- Keeps a sliding cord on the back of a gloved finger, so that curling the finger draws the cord by a steady amount.
- Sits on knitted cloth over a finger section about 18 to 23 mm across. Datum: the cloth's highest line, which the cord follows.
- Cord: braided UHMWPE, 0.7 mm thick. It must go in from the side, as both its ends may already be tied.
- Cord tension up to 5 N. It may turn by almost 90° at either mouth, which makes 7 N across the guide. One side of the cord, known when the guide is fitted, is never loaded.
- It must not catch on things or hinder the next joint.
- Dry rooms, 10 to 35 °C.
- Yearly need: 180.

A closed eye would force the cord to be threaded from its end, so the loop has a 0.4 mm slit through which the 0.7 mm braid is squeezed. The slit faces the unloaded side, and the cord bears on the closed wall.

The foot is 11 mm wide and 6.5 mm long, curved to a radius of 10.3 mm to suit the middle of the finger sizes. Hot melt fills the difference and holds it. The loop stands 5.4 mm above the cloth.

The bore is 2.4 mm and opens at each mouth in an arc of 1.4 mm radius over 60°. A cord that turns further bears on a blunt edge there, so its wear is to be tested.

PLA, printed solid on its end, puts the layers across the cord, and the loop bends along them. At worst 7 N acts 1.9 mm from the middle of the 1.4 mm wall. Counting only the 4.1 mm of full wall between the mouths, that is about 11 MPa, direct pull included. Fillets of 1.5 mm join loop and foot.

The model, in OpenSCAD:

```openscad
// Guide. The cord runs along x; z = 0 is the cloth.

$fn = 192;

LEAD_IN = 0.4;
GUIDE_EASE = 1.4;
EASE_ARC = 60;
GUIDE_W = 11;
GUIDE_LENGTH = 6.5;
GUIDE_SEAT_R = 10.3;
GUIDE_T = 1.3;
GUIDE_BLEND = 1.5;
LOOP_D = 5.2;
LOOP_BORE = 2.4;
LOOP_HEIGHT = 2.8;
GUIDE_SLIT = 0.4;
SLIT_ANGLE = 170;  // the cord is squeezed in on the side away from its pull

function polar(radius, degrees) = radius * [cos(degrees), sin(degrees)];

// A cord's way along z, about its middle, that opens out in an arc at each mouth.
module eased_bore(diameter, length, radius) {
    centre = [diameter / 2 + radius, length / 2 - radius * sin(EASE_ARC)];
    mouth = centre + polar(radius, 180 - EASE_ARC);
    beyond = mouth + polar(LEAD_IN, 90 - EASE_ARC);
    steps = 20;
    upper = concat(
        [for (i = [0:steps]) centre + polar(radius, 180 - EASE_ARC * i / steps)],
        [beyond, [0, beyond[1]]]
    );
    lower = [for (i = [len(upper) - 1:-1:0]) [upper[i][0], -upper[i][1]]];
    rotate_extrude()
        polygon(concat(upper, lower));
}

module outline() {
    translate([0, -GUIDE_SEAT_R])
        circle(GUIDE_SEAT_R + GUIDE_T);
    translate([0, LOOP_HEIGHT])
        circle(LOOP_D / 2);
    translate([-LOOP_D / 2, 0])
        square([LOOP_D, LOOP_HEIGHT]);
}

module profile() {
    difference() {
        intersection() {
            // the loop blends into the seat
            offset(r = -GUIDE_BLEND)
                offset(delta = GUIDE_BLEND)
                    outline();
            square([GUIDE_W, 2 * (LOOP_HEIGHT + LOOP_D)], center = true);
        }
        translate([0, -GUIDE_SEAT_R])
            circle(GUIDE_SEAT_R);
        translate([0, LOOP_HEIGHT])
            rotate(SLIT_ANGLE)
                translate([0, -GUIDE_SLIT / 2])
                    square([LOOP_D, GUIDE_SLIT]);
    }
}

difference() {
    rotate([90, 0, 90])
        linear_extrude(GUIDE_LENGTH, center = true)
            profile();
    translate([0, 0, LOOP_HEIGHT])
        rotate([0, 90, 0])
            eased_bore(LOOP_BORE, GUIDE_LENGTH, GUIDE_EASE);
}
```
